One person pulls this battery out of a vehicle and rolls it away, so every kilogram counts. Design its box; a separate lid closes it. Yearly number: 1,000.

The datum is the middle of the floor's underside; y is the sliding direction, outward positive. Four cell modules, 84 kg in all, sit on crossbars at y = 298, 78, -6 and -226, held by M5 screws from below at x = ±42 and ±242. A control unit has M5 threads at x = ±120, y = -310. The contents measure 554 × 678 mm and reach z = 221.

The inner end carries a plug, centred at z = 121, with M5 threads at ±48 and ±20 mm and leads through its middle. The outer end carries a handle, with threads at x = ±80, z = 121, and a 12 mm vent at x = -160, z = 191.

Slide strips lie under x = ±281. Clamps press on the ends near the sides with 1 kN each. The vehicle leaves 617 × 735 × 250 mm. Spray must stay out.

Weight decides the material. In 1.9 mm 5052 sheet the box weighs about 5.5 kg; steel of the same gauge would weigh 16.

It is a tray folded from one blank, 606 × 726 mm and 241.5 mm high. That clears the contents by 20 mm in height and leaves 5 mm a side in the vehicle for the lid's rim. The four corners are relieved for folding and then welded shut against spray. Walls that ended just past the reliefs would leave 4 mm open over their whole height, twice the sheet's thickness and too wide to weld. So above the reliefs each wall runs 2.6 mm further at both ends, which leaves a seam of 0.4 mm to weld; the small reliefs at the foot are filled with weld over a copper backing.

The floor can be thin because the crossbars reach the sides, where the slide strips lie under them. The clamps press close to the side walls, which pass the force lengthwise.

The M5 screws go through 5.5 mm holes in floor and ends. The plug's leads have a 44 mm opening, and four 3.8 mm holes near the rim take the lid's tapping screws.

CAD program (CadQuery, mm):

```python
"""Pack case."""

import cadquery as cq

GAUGE = 1.9
PILOT = 3.8
CLEAR = 5.5
PACK_W = 606
PACK_L = 726
PACK_H = 241.5
PACK_Y = 14
PACK_Z = 279
MODULE_HOLES = (100, 110)
MODULE_AT = [(a * 142, 50 + b * 152) for a in (-1, 1) for b in (-1, 1)]
PLUG_Z = 400
PACK_VENT = (-160, 470)
SIDES = (-1, 1)


def pan(length, width, depth, t):
    """A sheet tray on z = 0 with four walls folded up."""
    base = (True, True, False)
    outside = cq.Workplane("XY").box(length, width, depth, centered=base).edges("<Z").fillet(2 * t)
    inside = (
        cq.Workplane("XY", origin=(0, 0, t))
        .box(length - 2 * t, width - 2 * t, depth, centered=base)
        .edges("<Z")
        .fillet(t)
    )
    reliefs = (
        cq.Workplane("XY")
        .pushPoints(corners(length / 2, width / 2))
        .rect(6 * t, 6 * t)
        .extrude(3 * t)
    )
    return outside.cut(inside).cut(reliefs)


def corners(a, b, u=0, v=0):
    return [(u + i * a, v + k * b) for i in SIDES for k in SIDES]


MODULE_SCREWS = [p for spot in MODULE_AT for p in corners(*MODULE_HOLES, *spot)]
MANAGER_Y = -296
LID_SCREW_X = 200
PACK_HANDLE = 80
LID_SCREW_Z = PACK_H - 10
WALL_PLAY = 0.25  # each wall ends this far inside its neighbours, which leaves a seam of 0.4 to weld

# above the reliefs the walls run on to the corners' seams
seams = (
    cq.Workplane("XY")
    .pushPoints(corners(PACK_W / 2, PACK_L / 2))
    .rect(2 * (GAUGE + WALL_PLAY), 2 * (GAUGE + WALL_PLAY))
    .extrude(PACK_H)
)

floor_holes = (
    cq.Workplane("XY")
    .pushPoints([(x, y - PACK_Y) for x, y in MODULE_SCREWS + [(s * 120, MANAGER_Y) for s in SIDES]])
    .circle(CLEAR / 2)
    .extrude(GAUGE)
)

front = cq.Workplane("XZ", origin=(0, -PACK_L / 2, 0))
back = cq.Workplane("XZ", origin=(0, PACK_L / 2, 0))

plug_screws = front.pushPoints(corners(48, 20, 0, PLUG_Z - PACK_Z)).circle(CLEAR / 2).extrude(-GAUGE)
plug = front.center(0, PLUG_Z - PACK_Z).circle(44 / 2).extrude(-GAUGE)
handle_screws = (
    back.pushPoints([(s * PACK_HANDLE, PLUG_Z - PACK_Z) for s in SIDES]).circle(CLEAR / 2).extrude(GAUGE)
)
vent = back.center(PACK_VENT[0], PACK_VENT[1] - PACK_Z).circle(12 / 2).extrude(GAUGE)
lid_screws = (
    front.pushPoints([(s * LID_SCREW_X, LID_SCREW_Z) for s in SIDES]).circle(PILOT / 2).extrude(-PACK_L)
)

result = (
    pan(PACK_W, PACK_L, PACK_H, GAUGE)
    .cut(seams)
    .cut(floor_holes)
    .cut(plug_screws)
    .cut(plug)
    .cut(handle_screws)
    .cut(vent)
    .cut(lid_screws)
)
```
